A small conductor is wanted between the positive electrode of a blotting unit and the post that leads to its plug. It carries 0.4 A.

Datum: the axis of the electrode's terminal screw, at the plate's back. The screw is M3, comes through the plate from its working face, reaches 6.9 mm past the back and has nothing else to grip. The post's axis is 10.5 mm to one side. The post is 7.9 mm across with an M3 thread along its axis; its length can suit the link. It is joined to the link on the bench before the plate goes on. The plate then lies flat over the whole link, so nothing may stand out on that side.

There is 3.5 mm of depth behind the plate and a width of 12 mm. Everything is potted in silicone, but buffer could seep in while the link is positive. 300 a year.

If buffer seeps in, steel or copper would dissolve at the positive pole, so the link is titanium grade 2. Titanium's own oxide makes a poor contact, so the finished bar is coated with 2 µm of platinum.

It is laser-cut from 3 mm sheet, 10 mm wide and 20.5 mm long, with round ends about the two axes. The terminal screw needs a thread, and 3 mm gives it one diameter, six turns. It also leaves 0.5 mm of the depth for silicone.

The other end is clamped to the post by a countersunk M3 screw. Its 90° seat, 6.72 mm across, opens towards the plate, so the head lies flush and the plate sits flat on the bar. The hole behind it is 4 mm, which clears the screw's thread. The edges are tumbled before coating.

The part in OpenSCAD (millimetres):

```openscad
// Anode link. Joins the plate's terminal screw to the post beside it.
// The origin is on the terminal screw's axis, at the face that meets the post; the plate's back is at z = LINK_T

$fn = 96;

SCREW_AT = 92.5;
TERMINAL_X = 68.5;
M3 = 3;
SCREW_HOLE = 4;
ANODE_PLUG_X = 79;
CONE_D = 6.72;
LINK_W = 10;
LINK_T = 3;
ANODE_SCREW = [-TERMINAL_X, -SCREW_AT];
ANODE_PLUG = [-ANODE_PLUG_X, -SCREW_AT];
ANODE_LINK_L = norm(ANODE_PLUG - ANODE_SCREW);
eps = 0.01;

module hole(d) {
    translate([0, 0, -eps])
        cylinder(h = LINK_T + 2 * eps, d = d);
}

// 90 degree countersink, open at the top of the link
module countersink_hole(d, cone_d) {
    hole(d);
    translate([0, 0, LINK_T - cone_d / 2])
        cylinder(h = cone_d / 2 + eps, r1 = 0, r2 = cone_d / 2 + eps);
}

difference() {
    linear_extrude(LINK_T)
        hull() {
            circle(d = LINK_W);
            translate([ANODE_LINK_L, 0])
                circle(d = LINK_W);
        }
    hole(M3);
    translate([ANODE_LINK_L, 0, 0])
        countersink_hole(SCREW_HOLE, CONE_D);
}
```
